Posts for a see-through fence beside moving pallets. Every post should be the same, whether it ends a row or stands between two panes.

Each is welded onto a base plate 8 mm thick and closed on top by a plastic plug for a 50 x 50 x 5 tube, with a 3 mm rim. Overall height is 2200 mm.

Panes are held by clamps on one face of the post, low and high, with their middles 305 and 1982 mm above the floor. A clamp has two M5 screws, 30 mm above and below its middle and 12 mm in from the post's edge. A middle post has clamps at both edges. There is no reaching inside once the plug is in.

Assume a person leaning with 500 N at 1.5 m. 360 a year.

The plug names the tube: 50 x 50 x 5 mm in S235. Less the base plate and the plug's rim it is sawn to 2189 mm.

With its rounded corners, a 500 N lean at 1.5 m gives 750,000 / 11,600 = 65 MPa at the bottom, and the top moves about 16 mm.

The 5 mm wall also settles the fastening. It holds six turns of an M5 thread, so the clamps screw straight into the tube, and neither nuts nor rivet nuts are needed inside.

Eight threads are drilled in one face, 13 mm either side of its middle, at 275, 335, 1952 and 2012 mm above the floor. That serves a clamp at either edge. On end posts four of them stay empty, which costs less than keeping two kinds of post.

The post is powder coated after it has been welded to its foot. All eight threads are plugged meanwhile, as powder on their flanks would keep the screws out.

CAD program (CadQuery, mm):

```python
"""Fence post."""

import cadquery as cq

POST, POST_H, POST_WALL, FOOT_T = 50, 2200, 5, 8
CLAMP_Z = (305, 1982)
CLAMP_SCREWS = [(-12, z) for z in (-30, 30)]  # a clamp's origin: the post's left face, at its edge


def clamp_screws(s):
    """On a post, for the pane behind it (1) or before it (-1)."""
    return [(s * (POST / 2 + y), z + s * dz) for z in CLAMP_Z for y, dz in CLAMP_SCREWS]


hollow = (
    cq.Workplane("XY")
    .rect(POST - 2 * POST_WALL, POST - 2 * POST_WALL)
    .extrude(POST_H)
    .edges("|Z")
    .fillet(1)
)

screw_holes = (
    cq.Workplane("YZ", origin=(-POST / 2, 0, 0))
    .pushPoints(clamp_screws(-1) + clamp_screws(1))
    .circle(5 / 2)
    .extrude(POST_WALL + 1)
)

post = (
    cq.Workplane("XY", origin=(0, 0, FOOT_T))
    .rect(POST, POST)
    .extrude(POST_H - FOOT_T - 3)
    .edges("|Z")
    .fillet(POST_WALL + 1)
    .cut(hollow)
    .cut(screw_holes)
)

result = post
```
